Each radial fan of a vineyard sprayer has a casing in two halves, parted across the shaft; this is the right half, 160 a year. The shaft axis in the parting plane is the datum. The wheel is 330 mm across with a 212 mm eye, reaches 25 mm into one half and 20 mm into the other, and turns at 4,000 rpm against 0.03 bar. Air leaves down a hose of 132 mm bore, centred 168 mm to the side. In half of the fans this piece is the open inlet side; in the others a motor plate closes it, resting 58 mm from the parting plane on six M6 screws at 150 mm radius. No tool may cost over €10,000. Copper spray is drawn through.

A double-curved casing at 160 a year, under that tool limit, points to a sand casting from a simple pattern. A356 pours well, though copper will pit it in time. Walls are 4.5 mm with 2 degrees of draft from the parting plane, so the pattern lifts out.

The spiral is built from arcs. Its gap to the wheel grows from about 8 mm at the tongue to 73 mm at the outlet. One casting does both duties: every piece has the 216 mm flared inlet, whose lip stops 28 mm from the parting plane, 3 mm short of the wheel, and every piece has the six bosses, 11 mm deep for M6 threads.

By itself, this piece keeps no hand out of the open inlet. With the boom lowered, its edge hangs about 2.35 m above the ground, within a raised hand's reach, and the wheel turns 33 mm behind the face. So a guard is asked of the fan's designer, and no fan may run without it: stainless mesh of 2 mm wire, 280 mm across, with square openings of 10 mm at most, welded to the outside of a flat ring 3 mm thick, 260 mm inside and 330 mm outside. Six M6x12 screws hold the ring to the bosses, which are free on that side, with 9 mm of thread in each. The mesh then stands 36 mm off the wheel, where such squares need 25 mm. Rings of wire won't do: a finger reaches further through a long slot, and 10 mm slots would have to stand 80 mm off the wheel.

A rim, 20 mm wide and 5 mm thick, takes 13 M5 bolts. It can't follow the tongue, so two M6 bolts cross the throat there on raised pads. The parting face and the plate's seat are milled, and the holes drilled.

The part in FreeCAD (millimetres):

```python
"""Right shell."""

import math
import FreeCAD as App
import Part
from FreeCAD import Vector

X = Vector(1, 0, 0)
Z = Vector(0, 0, 1)
CLEAR = {4: 4.2, 5: 5.5, 6: 6.6, 8: 9, 10: 11, 12: 13.5, 16: 17.5, 20: 22}
SCROLL_R, SCROLL_STEP, SCROLL_HALF, SCROLL_EDGE_R, SCROLL_WALL, SCROLL_DRAFT = 232, 10, 58, 40, 4.5, 2
RIM_WIDTH, RIM_T, RIM_BOLTS, INLET_R, INLET_FLARE, INLET_LIP, PLATE_BOLT_R = 20, 5, 13, 108, 18, 28, 150
OUTLET_X = -168
OUTLET_Y = -170
OUTLET_D = 132
OUTLET_L = 28
RIM_RUN_OUT = 18
THROAT_BOLTS = ((-168, -90, 61), (-156, -138, 66))


def sin(angle):
    return math.sin(math.radians(angle))


def cos(angle):
    return math.cos(math.radians(angle))


def around(radius, count, start=0):
    return [(radius * cos(start + 360 * k / count), radius * sin(start + 360 * k / count)) for k in range(count)]


def outline(corners):
    """The upright face inside corners (x, z) or (x, z, radius)."""
    arcs = []
    for k, corner in enumerate(corners):
        before, here, after = (Vector(p[0], 0, p[1]) for p in (corners[k - 1], corner, corners[(k + 1) % len(corners)]))
        radius = corner[2] if len(corner) > 2 else 0
        u, v = (before - here).normalize(), (after - here).normalize()
        half = u.getAngle(v) / 2
        leg = radius / math.tan(half)
        arcs.append((here + u * leg, here + (u + v).normalize() * (radius / math.sin(half) - radius), here + v * leg))
    edges = []
    for (start, middle, end), following in zip(arcs, arcs[1:] + arcs[:1]):
        if (end - start).Length > 1e-6:
            edges.append(Part.Arc(start, middle, end).toShape())
        if (following[0] - end).Length > 1e-6:
            edges.append(Part.LineSegment(end, following[0]).toShape())
    return Part.Face(Part.Wire(edges))


def rod(start, length, d):
    """An upright cylinder from start."""
    return Part.makeCylinder(d / 2, length, Vector(*start))


def turned(profile):
    """Corners (radius, z), revolved about z."""
    return outline(profile).revolve(Vector(0, 0, 0), Z, 360)


TAIL_R, TAIL_ARC, TONGUE_ARC = 480, 13, 52


def scroll_arcs():
    """The spiral as tangent arcs (centre, radius, start, sweep), from the outlet over the top."""
    s = SCROLL_STEP
    return [
        ((-s - SCROLL_R + TAIL_R, -s), TAIL_R, 180, TAIL_ARC),
        ((-s, -s), SCROLL_R, 90, 90),
        ((-s, s), SCROLL_R - 2 * s, 0, 90),
        ((s, s), SCROLL_R - 4 * s, 270, 90),
    ]


def sector(arc, corners):
    """corners (distance beyond the spiral, z) swept along one of its arcs."""
    centre, radius, start, sweep = arc
    section = outline([(radius + p[0], *p[1:]) for p in corners])
    piece = section.revolve(Vector(0, 0, 0), Z, sweep)
    return piece.rotated(Vector(0, 0, 0), Z, start).translated(Vector(centre[0], centre[1], 0))


def outlet_trunk(inset):
    r = OUTLET_D / 2 - inset
    neck = [(r, OUTLET_Y - OUTLET_L - inset), (r, OUTLET_Y + 45, 150), (r - 22, -20), (0, -20), (0, OUTLET_Y - OUTLET_L - inset)]
    return turned(neck).rotated(Vector(0, 0, 0), X, -90).translated(Vector(OUTLET_X, 0, 0))


def scroll_skin(inset, low=0):
    """Half of the scroll and its outlet, from z = low."""
    top, lean = SCROLL_HALF - inset, SCROLL_HALF * sin(SCROLL_DRAFT)
    wall = [(-inset, low)] * bool(low) + [(-inset, 0), (-inset - lean, top, SCROLL_EDGE_R - inset)]
    wall += [(-115, top), (-115, low)]
    tail, *spiral = scroll_arcs()
    # the last arc runs on to the tongue
    centre, radius, start, sweep = spiral[-1]
    spiral[-1] = (centre, radius, start - TONGUE_ARC, sweep + TONGUE_ARC)

    first, *others = [sector(arc, wall) for arc in spiral]
    body = first.multiFuse(others).removeSplitter()
    body = body.fuse(sector((*tail[:3], tail[3] - math.degrees(inset / TAIL_R)), wall)).removeSplitter()
    disc = turned([(0, low), (PLATE_BOLT_R + 15 - inset, low), (PLATE_BOLT_R + 13 - inset, top, 7 - inset), (0, top)])
    body = body.fuse(disc).removeSplitter()
    trunk = outlet_trunk(inset).common(Part.makeBox(300, 300, 100, Vector(-300, -300, 0)))
    body = body.fuse(trunk).removeSplitter()
    if low:
        bottom = min(trunk.Faces, key=lambda f: f.CenterOfMass.z)
        body = body.fuse(bottom.extrude(Z * low)).removeSplitter()
    return body


def rim_bolts():
    spots = []
    for k in range(RIM_BOLTS):
        angle = 202.5 - 22.5 * k
        centre, radius, _, _ = scroll_arcs()[0 if angle > 180 else 1 + int((180 - angle) // 90)]
        turn = 180 + (angle - 180) * SCROLL_R / TAIL_R if angle > 180 else angle
        spots.append((centre[0] + (radius + RIM_WIDTH / 2 + 1) * cos(turn), centre[1] + (radius + RIM_WIDTH / 2 + 1) * sin(turn)))
    return spots


def scroll_rim():
    lip = [(-3, 0), (RIM_WIDTH, 0), (RIM_WIDTH - 0.3, RIM_T, 1.5), (0.4, RIM_T, 3), (-1.6, RIM_T + 8), (-3, RIM_T + 8)]
    centre = scroll_arcs()[0][0]
    corners = [(-1, 0), (RIM_WIDTH - 0.3, 0), (-1, RIM_RUN_OUT), (-1, 0)]
    run_out = Part.Face(Part.makePolygon([Vector(TAIL_R + x, y, 0) for x, y in corners])).extrude(Z * RIM_T)
    run_out = run_out.rotated(Vector(0, 0, 0), Z, 180 + TAIL_ARC).translated(Vector(centre[0], centre[1], 0))
    return [sector(arc, lip) for arc in scroll_arcs()] + [run_out]


def bell_mouth():
    """The flared inlet, and the opening in it."""
    r, top, wall = INLET_R, SCROLL_HALF, SCROLL_WALL
    lip = turned([(r - 1, INLET_LIP), (r + wall, INLET_LIP), (r + wall + 1, top - wall, INLET_FLARE - wall), (r + INLET_FLARE + 6, top - wall), (r + INLET_FLARE + 6, top - 1), (r - 1, top - 1)])
    return lip, turned([(0, INLET_LIP - 1), (r, INLET_LIP - 1), (r + 1, top, INLET_FLARE), (r + INLET_FLARE + 2, top), (r + INLET_FLARE + 2, top + 1), (0, top + 1)])


def plate_bosses():
    """Carry the motor plate, or the guard over an open inlet."""
    boss = turned([(0, SCROLL_HALF - 11), (6.5, SCROLL_HALF - 11, 2), (8.5, SCROLL_HALF - 2), (0, SCROLL_HALF - 2)])
    return [boss.translated(Vector(x, y, 0)) for x, y in around(PLATE_BOLT_R, 6)]


def throat_pads():
    """Seat the bolts that hold the halves together across the throat."""
    return [turned([(0, top - 4), (9, top - 4), (7.5, top), (0, top)]).translated(Vector(x, y, 0)) for x, y, top in THROAT_BOLTS]


def shell_casting():
    lip, opening = bell_mouth()
    piece = scroll_skin(0).multiFuse(scroll_rim()).removeSplitter()
    piece = piece.cut(scroll_skin(SCROLL_WALL, -5))
    piece = piece.multiFuse([lip, *plate_bosses(), *throat_pads()]).removeSplitter()
    return piece.cut(opening)


def make_right_shell():
    holes = [rod((x, y, -1), RIM_T + 2, CLEAR[5]) for x, y in rim_bolts()]
    holes += [rod((x, y, SCROLL_HALF - 12), 13, 6) for x, y in around(PLATE_BOLT_R, 6)]
    holes += [rod((x, y, 0), top + 1, CLEAR[6]) for x, y, top in THROAT_BOLTS]
    return shell_casting().cut(holes)


result = make_right_shell()
Part.show(result)
```
